Plastic caps, 20 mm across and 12 mm high, ride clockwise on a bowl's flat rim. Design the fixed wall that first catches the heap and leads it inward to a narrow ledge. Angles run anticlockwise from the middle of the machine's exit side; heights are from the rim.

- **Start, -11 degrees:** inner face at radius 479 mm. Sorted caps leave behind it. Two stays stand on it, outside at -14 degrees and inside at -12, height 77 mm. The outer one takes an M5 screw; the inner one is welded on.
- **-58 to -164 degrees:** radius 524 mm. Four hangers hold it from outside, at -62, -94, -126 and -162 degrees, height 83 mm.
- **End, 153 degrees:** the next wall takes over at radius 482 mm, with a 55 mm straight. That has slots for two M5 screws, 35 mm before the end, at heights 40 and 75 mm. No cap may catch at the joint.
- **Air jet, -170 degrees:** a 4 mm nozzle blows in at height 17 mm. Its block takes M4 screws at 45 and 69 mm.

All 5 kg of caps may press on it, at 38 rpm. No paint or rust. 60 a year.

Caps rub along this wall, so it is bare stainless 304: a 2 mm strip, laser-cut flat with its holes, then rolled. The load is small. All the caps at 3.95 rad/s press with 5 x 3.95² x 0.5 = 39 N.

The strip follows three arcs that run into each other without a kink. A radius of 410 mm opens it from the start, 524 mm carries it past the hangers, and 358 mm curls it inward. A straight of 113 mm then brings its inner face to a radius of 480 mm. There it lies inside the next wall and is screwed to it through two holes. Caps passing the joint meet a step of 2 mm away from them, never an edge.

The lower edge hangs 3 mm above the rim, so it doesn't rub, and a 12 mm cap can't slip under. The upper edge, at 100 mm, leaves room for the hangers' brackets, which are welded on outside.

The nozzle gets a 6 mm hole. Its centre is 5 mm above a flat cap, so the jet strikes those that stand higher.

CAD program (CadQuery, mm):

```python
"""Load ring. Heights run from the floor, 1405 mm below the rim; x points to the middle of the exit side."""

import math
import cadquery as cq

RIM_Z = 1405
RING_LOW, RING_TOP, RING_T = RIM_Z + 3, 1505, 2
LOAD_R, LEDGE_R, EXIT_R = 524, 482, 520  # inner faces: this wall past its hangers, then the next wall on the ledge and toward the exit
LAP_SCREW_AT = 35
LAP_SCREW_ZS = (1445, 1480)
RING_JET_Z = 1430
SHIELD_Z = 1482
CLEAR = {4: 4.5, 5: 5.5, 6: 6.6, 8: 9, 10: 11, 12: 13.5, 16: 17.5, 20: 22}


def sin(a):
    return math.sin(math.radians(a))


def cos(a):
    return math.cos(math.radians(a))


def polar(r, a, z=0):
    return cq.Vector(r * cos(a), r * sin(a), z)


def turn(a):
    return cq.Location((0, 0, 0), (0, 0, a))


def shift(x, y=0, z=0):
    return cq.Location((x, y, z))


def position(place):
    return cq.Vector(*place.toTuple()[0])


def clockwise(start, heading, steps):
    """The places along a clockwise course of (radius, degrees) arcs and straight lengths: start, middle and end of each, with x outward."""
    here, course = cq.Location(start) * turn(heading + 90), []
    for step in steps:
        moves = [shift(-step[0]) * turn(-step[1] * f) * shift(step[0]) if isinstance(step, tuple) else shift(0, -step * f) for f in (0, 0.5, 1)]
        course.append([here * move for move in moves])
        here = course[-1][2]
    return course


def rolled(course, t):
    """The section of a rolled strip whose inner face follows the course."""
    inner, outer = [[[position(place * shift(out)) for place in step] for step in course] for out in (0, t)]
    back = [step[::-1] for step in reversed(outer)]
    section = cq.Workplane("XY", origin=(0, 0, RING_LOW)).moveTo(inner[0][0].x, inner[0][0].y)
    for side in (inner, back):
        if side is back:
            section = section.lineTo(back[0][0].x, back[0][0].y)
        for a, b, c in side:
            straight = (a + c - b * 2).Length < 1e-6
            section = section.lineTo(c.x, c.y) if straight else section.threePointArc(b, c)
    return section.close()


def inside(frame, point):
    """A point of the product, in a frame's coordinates."""
    return cq.Plane(frame).toLocalCoords(point)


SPIRAL_R, CURL_R, LOAD_FROM, LOAD_SWEEP, LOAD_RUN = 410, 358, -58, 59, 106
GUIDE_LEAD, LEDGE_TO, GUIDE_TO, GUIDE_TAIL = 55, 78, -13, 110
SPIRAL_CENTRE, CURL = polar(LOAD_R - SPIRAL_R, LOAD_FROM), math.degrees(math.acos((LEDGE_R - RING_T - CURL_R) / (LOAD_R - CURL_R)))
LOAD_COURSE = clockwise(SPIRAL_CENTRE + polar(SPIRAL_R, LOAD_FROM + LOAD_SWEEP), LOAD_FROM + LOAD_SWEEP - 90,
                        [(SPIRAL_R, LOAD_SWEEP), (LOAD_R, LOAD_RUN), (CURL_R, CURL), (LOAD_R - CURL_R) * sin(CURL)])
LAP = LOAD_COURSE[-1][2] * shift(0, LAP_SCREW_AT)
GUIDE_FROM, OPENING = 360 + LOAD_FROM - LOAD_RUN - CURL, math.degrees(math.acos((LEDGE_R - SPIRAL_R) / (EXIT_R - SPIRAL_R)))
GUIDE_COURSE = clockwise(polar(LEDGE_R, GUIDE_FROM) + polar(GUIDE_LEAD, GUIDE_FROM + 90), GUIDE_FROM - 90,
                         [GUIDE_LEAD, (LEDGE_R, GUIDE_FROM - LEDGE_TO), (EXIT_R - SPIRAL_R) * sin(OPENING), (SPIRAL_R, OPENING),
                          (EXIT_R, LEDGE_TO - OPENING - GUIDE_TO), GUIDE_TAIL])
RING_JET = LOAD_COURSE[2][0] * shift(-CURL_R) * turn(-9.5) * shift(CURL_R)
STAY = GUIDE_COURSE[-1][0] * shift(0, -10, SHIELD_Z)
STAY_MITRE = math.degrees(math.asin(inside(STAY, SPIRAL_CENTRE).y / (SPIRAL_R + RING_T)))
STAY_L = -inside(STAY, SPIRAL_CENTRE).x - (SPIRAL_R + RING_T) * cos(STAY_MITRE)
STAY_END = STAY * shift(-STAY_L) * turn(-STAY_MITRE)
JET_SCREWS = ((0, 20), (0, 44))
NOZZLE_D = 4
NOZZLE_Z = RIM_Z + 17


def ring_holes(place, d, zs):
    """Holes, one over the other, at a place on a ring's face, to be cut along the place's x."""
    plane = cq.Plane(position(place * shift(-1)), cq.Vector(0, 0, 1), cq.Plane(place).xDir)
    return cq.Workplane(plane).pushPoints([(z, 0) for z in zs]).circle(d / 2).extrude(RING_T + 2)


result = (
    rolled(LOAD_COURSE, RING_T)
    .extrude(RING_TOP - RING_LOW)
    .cut(ring_holes(RING_JET, CLEAR[4], [RING_JET_Z + z for _, z in JET_SCREWS]))
    .cut(ring_holes(RING_JET, NOZZLE_D + 2, [NOZZLE_Z]))
    .cut(ring_holes(LAP, CLEAR[5], LAP_SCREW_ZS))
    .cut(ring_holes(STAY_END * turn(180), CLEAR[5], [0]))
)
```
